Two parallel cross shafts in a robot's wrist each run in a pair of 15 x 32 x 9 bearings, at 33 to 42 mm and 74 to 83 mm from the forearm's centre plane, and need a carrier that can be fitted with the shaft as a unit from outside. It goes through a 50.02 mm bore in the wrist's cheek, which spans 60 to 78 mm, and must keep grease from passing round it. At one of the two places the carrier is also the journal for the wrist's own 50 x 72 x 12 support bearing, at 37 to 49 mm, and for a 50 mm lip seal up to 57 mm; there it may see 17 kN, if that bearing alone took the roll axis's peak torque. One design for both places, 800 a year.

A sleeve of 49.98 mm serves three fits at once: it slides into the cheek's bore, carries the support bearing's inner ring and gives the lip seal its track. I turn it from C45, induction-harden the seal's track, from 49 to 57 mm, to at least 45 HRC so that the lip doesn't wear a groove, and then grind that outside together with the bearing seats.

Both ends are bored 32.02 mm for the shaft's bearings, with 27 mm between them, so the grease can pass but the rings have shoulders. Shaft, bevel gear and bearings go in as one set.

Inside the cheek the sleeve stands out as a stub. With 17 kN at 17 mm from its root, the 50 over 27 mm section sees about 26 MPa.

A 74 mm flange, 5 mm thick, rests on the outer face of the cheek and takes three M5 screws. An O-ring groove at 69 mm lies within the bore and stops grease from creeping past. The second place just leaves the journal unused.

The part in OpenSCAD (millimetres):

```openscad
// Cross cartridge.

$fn = 192;
eps = 0.01;

CLEARANCE = 5.5;  // M5
LEAD_IN = 0.5;
SUPPORT_BEARING = 50;  // bore
CROSS_BEARING = 32;  // outside diameter
SLIP = 0.02;
CROSS_NEST = CROSS_BEARING + SLIP;  // G6
SUPPORT_JOURNAL = SUPPORT_BEARING - SLIP;  // g6
CROSS_RING = [47, 2, 69];  // groove diameter, cord, z
CHEEK_FLOOR = 78;

BOTTOM = 34;
TOP = 83;
FLANGE = 74;
BORE = 27;
NEST_FLOORS = [42, 74];
SCREW_CIRCLE = 62;

// The half section, with every square outer corner broken.
module profile() {
    journal = SUPPORT_JOURNAL / 2;
    flange = FLANGE / 2;
    nest = CROSS_NEST / 2;
    bore = BORE / 2;
    c = LEAD_IN;

    polygon([
        // outside
        [journal - c, BOTTOM], [journal, BOTTOM + c],
        [journal, CHEEK_FLOOR],
        [flange - c, CHEEK_FLOOR], [flange, CHEEK_FLOOR + c],
        [flange, TOP - c], [flange - c, TOP],
        // inside
        [nest + c, TOP], [nest, TOP - c],
        [nest, NEST_FLOORS[1]],
        [bore + c, NEST_FLOORS[1]], [bore, NEST_FLOORS[1] - c],
        [bore, NEST_FLOORS[0] + c], [bore + c, NEST_FLOORS[0]],
        [nest, NEST_FLOORS[0]],
        [nest, BOTTOM + c], [nest + c, BOTTOM]
    ]);
}

module ring_groove(bore, cord, z) {
    width = 1.35 * cord;
    translate([bore / 2, z - width / 2])
        square([(SUPPORT_JOURNAL - bore) / 2 + 1, width]);
}

module screw_holes() {
    for (angle = [60, 180, 300])
        rotate([0, 0, angle])
            translate([SCREW_CIRCLE / 2, 0, CHEEK_FLOOR - 1])
                cylinder(d = CLEARANCE, h = TOP - CHEEK_FLOOR + 1 + eps);
}

difference() {
    rotate_extrude()
        difference() {
            profile();
            ring_groove(CROSS_RING[0], CROSS_RING[1], CROSS_RING[2]);
        }
    screw_holes();
}
```
